Students bolt controllers and sensors to the top of a small wheeled robot base. We need the platform they bolt to.

Measured from the base's centre:
- It rests on six M3 standoffs, 5 across flats, whose tops are level. They stand in three pairs at 90°, 210° and 330°; each pair is 83.5 out along that direction and 33 apart.
- Three twin leads, each 5.2 x 2.6, come up from below near the centre and have to reach the boards.
- Boards have M3 holes at many different spacings and may be turned to suit.
- It carries 1.5 kg, at worst all at the centre.
- The whole base goes in a 280 x 250 tray.
- Bare hands handle it daily, indoors.
- Quantity: 2,000 a year.

A flat plate is enough here, since the standoffs hold it near its rim. I use 1.5 mm 5052-H32, laser cut, deburred and powder coated. Treated as a plain disc held at radius 85, it sags about 0.25 mm under 15 N at the centre. The slots will add to this, so it needs a test.

The outline is a hexagon with its short edges 93 out, just beyond the standoffs, and corners rounded to 5 for hands. Sixteen slots, 3.4 wide, let M3 screws slide to the board's spacing: eight run radially with 40 between end centres, and eight lie parallel with 30. The narrowest webs between them are 1.6 mm. A 20 mm centre hole passes all three leads, and three curved slots, 8 wide, give other ways through near the rim.

The part in build123d (millimetres):

```python
"""Upper deck."""

from build123d import *

STATIONS = {"rear": 90, "left": 210, "right": 330}  # direction of each pair of standoffs from +x
LOWER_T, UPPER_T = 2, 1.5
FLANGE_R = 97
FLANGE_W = 44
BEND_R = 2  # only helps to set DECK_R; this plate is flat
DECK_R = FLANGE_R - LOWER_T - BEND_R  # centre to the hexagon's short edges
DECK_CORNER = 5
CENTRE_HOLE = 20
SLOT_W, SLOT_TURN = 3.4, 30  # passes M3 screws after coating; the pattern's first mirror line runs along 30° and 210°
RAY_FROM, RAY_TO, RAY_ANGLES = 20, 60, (0, 45, 90, 135, 180, 225, 270, 315)
SHORT_SLOT, SHORT_PLACES = 30, ((45, 20), (20, 50))  # middles, mirrored into all four quarters
CURVED_W, CURVED_AT, CURVED_R, CURVED_ARC = 8, 75, 30, 44
POST_R, POST_GAP, POST_HOLE = 83.5, 33, 3.4


def deck_sketch(corner=0):
    """The hexagon with all its openings."""
    with BuildSketch() as deck:
        Polygon(*[Vector(DECK_R, side * FLANGE_W / 2).rotate(Axis.Z, a) for a in STATIONS.values() for side in (-1, 1)], align=None)
        if corner:
            fillet(deck.vertices(), corner)
        Circle(CENTRE_HOLE / 2, mode=Mode.SUBTRACT)
        with Locations([Rot(Z=SLOT_TURN + a) * Pos((RAY_FROM + RAY_TO) / 2, 0) for a in RAY_ANGLES]):
            SlotCenterToCenter(RAY_TO - RAY_FROM, SLOT_W, mode=Mode.SUBTRACT)
        for x, y in SHORT_PLACES:
            with Locations(Rot(Z=SLOT_TURN)), GridLocations(2 * x, 2 * y, 2, 2):
                SlotCenterToCenter(SHORT_SLOT, SLOT_W, mode=Mode.SUBTRACT)
        with Locations([Rot(Z=a) for a in STATIONS.values()]):
            arc = Edge.make_circle(CURVED_R, Plane((CURVED_AT - CURVED_R, 0, 0)), -CURVED_ARC / 2, CURVED_ARC / 2)
            SlotArc(arc, CURVED_W, mode=Mode.SUBTRACT)
            with Locations((POST_R, -POST_GAP / 2), (POST_R, POST_GAP / 2)):
                Circle(POST_HOLE / 2, mode=Mode.SUBTRACT)
    return deck.sketch


with BuildPart() as deck:
    extrude(deck_sketch(DECK_CORNER), UPPER_T)

result = deck.part
```
